A toy spider's two eyes must glow red to all sides, each lit by its own 3 mm lamp.

Datum: centreline, y rearward from the front swivel axis, z up from the floor, in mm.

- Eye holes in the head: upright, ø4.1, at x ±5.7, y −24. The skin there is at z 51.7 and slopes about 46°.
- Mounting faces on the head's inside: z 41, looking down, with ø2 pegs at x ±7, y −14, reaching 1.8 below the face.
- Lamps: upright on the eye axes, ø3 with a domed top at z 43.9; each has a ø3.8 flange whose upper face is at z 39.7.
- Fitted from below, before the body is closed. No load but handling.
- 100,000 products a year, both eyes in each.

Two loose eyes would mean two small pieces to handle and align, so a single moulding carries both. Clear red polystyrene is cheap, passes light well and glues easily; nothing here loads it enough for its brittleness to matter.

A 1.3 mm plate lies against the mounting faces, its holes 0.24 mm larger than the pegs. From it a light pipe rises on each eye axis. Its foot is 5.4 mm across, to make room for a 3.1 mm socket with a domed end that fits over the lamp. The lamp's flange stops at the plate's underside, and its light goes straight up the pipe.

A cone narrows the foot to the pipe, which has draft and passes the hole with about 0.1 mm all round. The top is part of a 4.3 mm radius ball, which stands 1.5 mm proud of the sloping skin, so that the glow shows from the side too. For this the ball is set from the skin's own height on the eye's axis, z 51.7. Set 1.5 mm lower, it would stand only about 0.5 mm proud, with its rear edge sunk in the hole.

CAD program (build123d, mm):

```python
"""Eye lens. One translucent red moulding. Each eye tops a light pipe, in whose foot a lamp stands and shines straight up it."""

import math
from build123d import *

DRAFT = 0.75
LEAD = 0.3  # lead-in chamfer of bores and pegs
EYE_X, EYE_Y, EYE_Z, EYE_D = 5.7, -24, 51.7, 3.9  # each eye's axis, the skin's height there, from which its ball is set, and its diameter
EYE_SLOPE, EYE_BALL, EYE_SUNK = 50, 4.3, 2.8
LENS_Z, LENS_T, LENS_PEGS = 41, 1.3, [(7, -14), (-7, -14)]
LAMP_SOCKET_D = 3.1
LAMP_BOSS_D = 5.4
PEG_D = 2


def growth(root, tip):
    return abs(tip - root) * math.tan(math.radians(DRAFT))


def post(x, y, root, tip, d):
    """A drafted boss or bore, d across at its tip."""
    return Solid.make_cone(d / 2 + growth(root, tip), d / 2, abs(tip - root), Plane((x, y, root), z_dir=(0, 0, tip - root)))


def pin(x, y, low, high, d):
    return Solid.make_cylinder(d / 2, high - low, Plane((x, y, low)))


def lead_in(x, y, mouth, floor, d):
    """The chamfer at a hole's mouth."""
    return Solid.make_cone(d / 2 + LEAD, d / 2 - LEAD, 2 * LEAD, Plane((x, y, mouth), z_dir=(0, 0, floor - mouth)))


def bore(x, y, mouth, floor, d):
    """A straight hole with a lead-in."""
    return pin(x, y, min(mouth, floor), max(mouth, floor), d).fuse(lead_in(x, y, mouth, floor, d))


back, down = (EYE_SUNK * f(math.radians(EYE_SLOPE)) for f in (math.sin, math.cos))
foot, dome = LENS_Z - LENS_T, LENS_Z + 1.5
with BuildPart() as lens:
    with BuildSketch(Plane.XY.offset(foot)):
        for x, y in LENS_PEGS:
            eye = (math.copysign(EYE_X, x), EYE_Y)
            SlotCenterPoint(((x + eye[0]) / 2, (y + eye[1]) / 2), (x, y), LAMP_BOSS_D + 0.2)
        with Locations((0, EYE_Y + 5.5)):
            Rectangle(2 * EYE_X, 6.4)
        with Locations(*LENS_PEGS):
            Circle(PEG_D / 2 + 0.12, mode=Mode.SUBTRACT)
    extrude(amount=LENS_T)
    for x in (EYE_X, -EYE_X):
        ball = Solid.make_sphere(EYE_BALL, Plane((x, EYE_Y + back, EYE_Z - down)), 0, 90)
        add(post(x, EYE_Y, LENS_Z, EYE_Z + 3, EYE_D - 0.1) & ball.fuse(pin(x, EYE_Y + back, LENS_Z, EYE_Z - down, 2 * EYE_BALL)))
        add([pin(x, EYE_Y, LENS_Z, dome, LAMP_BOSS_D), Solid.make_cone(LAMP_BOSS_D / 2, EYE_D / 2 - 0.2, 2.6, Plane((x, EYE_Y, dome)))])
        add([bore(x, EYE_Y, foot, dome, LAMP_SOCKET_D), Solid.make_sphere(LAMP_SOCKET_D / 2, Plane((x, EYE_Y, dome)), 0, 90)], mode=Mode.SUBTRACT)  # socket for a 3 mm lamp

result = lens.part
```
